A robot's base joint turns 241° each way before it must stop, more than a fixed block allows. This loose piece slides in a groove and passes the blow on.

- Groove: in the turning arm, on a mean radius of 79 mm, 16 mm wide. Its roof is 22.5 mm above the fixed flange that closes it below.
- Pin: 12 mm across, on the same radius, standing 6 mm out of the flange. It pushes the piece.
- Rubber pads: one at each end of the groove, 15 mm thick, hung from the roof and 50° long. The groove's ends may be placed to suit this piece.
- Torque at the stop: 519 N m, the drive's peak. A run-in at full speed, with the arm stretched and loaded, brings 196 J.
- Greased, in a closed groove.
- 600 a year.

The pin works in the lowest 6 mm of the groove and the pads hang in the upper 15, so the pin can pass below them. The dog has to meet both, which makes it 22 mm thick, with 0.25 mm of play above and below.

It is an arc 15.5 mm wide. At the drive's peak torque the force is 519 / 0.079 = 6.6 kN. Pin and pad push about 12 mm apart in height, which tips the dog with 79 N m. A length of 32°, or 44 mm, takes that as about 1.8 kN on roof and flange. A longer dog would lengthen the groove. With this one the groove and its rounded ends still leave about 54° of solid casting between the pads.

A run-in is harder. If the pad gives by a third of its 69 mm and its force rises evenly, the peak is 2 × 196 / 0.023 = 17 kN, with 4.6 kN on roof and flange. On the pin's short line that is over 4 GPa, which can dent even hardened steel slightly, so the dog is looked at after any run-in, for which the arm must be lifted off. The dog is also driven outward with 2 × 17 × sin 16° = 9.4 kN. The groove's outer wall, 7 mm of cast aluminium, must still be checked for that.

The ends are plain radial faces. Rolled plate can be 1 mm over its nominal thickness and the groove leaves only 0.5 mm, so 25 mm C45 plate is first milled on both faces to 22 ± 0.1 mm. Across the width the groove leaves 0.5 mm too, and a laser cut this deep can stray and slope by that much. So I laser-cut the piece 1 mm large all round, mill its sides and ends to size within 0.1 mm and harden it, since the pin touches it along a short line. Tumbling rounds the edges that slide, and blackening suits a greased part.

The model, in CadQuery:

```python
"""J1 stop dog."""

import math
import cadquery as cq

pcd = 158
r, width, thick, half = pcd / 2, 16, 22, 16  # half: degrees
DOG_PLAY = 0.25  # on each side of the dog


def polar(r, angle):
    return r * math.cos(math.radians(angle)), r * math.sin(math.radians(angle))


def groove_piece(start, end, play):
    """What fills a dog's groove between two headings."""
    outer = r + width / 2 - play
    inner = r - width / 2 + play
    middle = (start + end) / 2
    return (
        cq.Workplane("XY")
        .moveTo(*polar(inner, start))
        .lineTo(*polar(outer, start))
        .threePointArc(polar(outer, middle), polar(outer, end))
        .lineTo(*polar(inner, end))
        .threePointArc(polar(inner, middle), polar(inner, start))
        .close()
    )


result = groove_piece(-half, half, DOG_PLAY).extrude(thick)
```
